This is the metal side arm of a pair of light, gold-coloured glasses, for the side on the right as seen from the front. Distances run back from the hinge axis.

- Front: brazed into a collar whose socket is 1.5 wide, 3.3 high and runs from 1.5 to 4.5.
- Ahead of the collar, the end piece shows two bars 1.4 high with a 1.4 gap. The arm should carry on that look for some 20 mm, then turn slim.
- Rear: a bought plastic tip starts at 71.5 and pushes on warm. Its bore is 1.35 wide and 1.2 high, and ends 42 past the ear bend's corner.
- Ear bend: corner at 97, 45 degrees down on a radius of 20, in a plane that leans 21 degrees in toward the head.
- The head pushes outward with 1.5 N at the ear bend; the arm must spring back.
- Skin and sweat. The shop cannot swage wire. 100,000 a year.

Without swaging, the arm is blanked from nickel silver strip 1.4 thick, which is springy when cold worked and brazes well. The edges ahead of the tip are buffed to a radius of 0.4, and it is gold plated over a nickel-free undercoat and lacquered. Nickel from the strip itself can still cause a rash where the coats wear through, so nickel release must be tested on coated arms after wear.

A tang 3.2 high fits the collar. Behind it the arm is 4.2 high, with a slot from 6 to 28. Slot and rails are each 1.4, which matches the end piece and keeps the punch as wide as the strip is thick. At 31 the arm narrows to a shaft 2 high.

The rails at the slot's front are the worst section: 1.5 N x 90 mm over a modulus of 0.77 mm³ gives 175 MPa. Annealed nickel silver yields about there, so the rails must stay cool during brazing.

The core is 1.2 high and left square, 0.05 thicker than the tip's bore so that it grips. Its bend leans inward, so this arm fits one side only.

The part in CadQuery (millimetres):

```python
"""Right temple."""

from math import cos, hypot, radians, sin, tan
import cadquery as cq

RAIL_H = 1.4
SLOT_H = 1.4
SIDE_H = 2 * RAIL_H + SLOT_H
COLLAR_L = 4.5
TANG_L, TANG_H, BRAZE_GAP = 3, 3.2, 0.05
TEMPLE_T, SHAFT_H, TEMPLE_EDGE = 1.4, 2, 0.4  # blanked and buffed round instead of coined
SLOT_FROM, SLOT_TO, NECK = 6, 28, 31
CORE_H, CORE_TAIL, CORE_END_R = 1.2, 42, 0.5  # blanked square where a swaged core is round
TIP_FROM, EAR_AT, EAR_R, EAR_ANGLE, EAR_LEAN = 71.5, 97, 20, 45, 21


def ear_plane(side):
    """The plane of the ear bend, which leans in toward the head: x along the temple, y up."""
    lean = radians(side * EAR_LEAN)
    return cq.Plane(origin=(0, 0, 0), xDir=(0, 1, 0), normal=(cos(lean), 0, -sin(lean)))


def temple_outline():
    """Upper half of the temple's straight part, from the tang to the core: along, up, corner radius."""
    shoulder = COLLAR_L + 2 * BRAZE_GAP
    return [(COLLAR_L - TANG_L, TANG_H / 2, 0.7), (shoulder, TANG_H / 2, 0.7), (shoulder + 0.6, SIDE_H / 2, 0.7), (NECK - 1.5, SIDE_H / 2, 2),
            (NECK, SHAFT_H / 2, 1.5), (TIP_FROM - 1, SHAFT_H / 2, 0.7), (TIP_FROM - 0.4, CORE_H / 2, 0.7), (TIP_FROM, CORE_H / 2, 0)]


def make_core(side, thickness):
    """The part of the temple that lies in the tip."""
    angle = radians(EAR_ANGLE)
    bend = EAR_R * tan(angle / 2)
    path = (
        cq.Workplane(ear_plane(side))
        .moveTo(TIP_FROM, 0)
        .lineTo(EAR_AT - bend, 0)
        .tangentArcPoint((EAR_AT + bend * cos(angle), -bend * sin(angle)), relative=False)
        .lineTo(EAR_AT + CORE_TAIL * cos(angle), -CORE_TAIL * sin(angle))
    )
    core = (
        cq.Workplane("XZ", origin=(0, TIP_FROM, 0))
        .rect(thickness, CORE_H)
        .sweep(path, transition="transformed")
    )
    return core.faces(">Y").edges().sort(lambda e: e.Length())[-2:].fillet(CORE_END_R)


side = 1

upper, core = temple_outline(), make_core(side, TEMPLE_T)
temple = (
    cq.Workplane("YZ")
    .polyline([(y, -z) for y, z, _ in upper] + [(y, z) for y, z, _ in upper[::-1]])
    .close()
    .extrude(TEMPLE_T / 2, both=True)
)
for y, z, radius in upper:
    if radius:
        temple = (
            temple.edges("|X")
            .filter(lambda e: hypot(e.Center().y - y, abs(e.Center().z) - z) < 0.01)
            .fillet(radius)
        )
slot = (
    cq.Workplane("YZ")
    .center((SLOT_FROM + SLOT_TO) / 2, 0)
    .slot2D(SLOT_TO - SLOT_FROM, SLOT_H)
    .extrude(TEMPLE_T, both=True)
)
temple = (
    temple.cut(slot)
    .faces("|X")
    .edges()
    .filter(lambda e: e.Center().y < TIP_FROM - 0.01)
    .fillet(TEMPLE_EDGE)
    .union(core)
)

result = temple
```
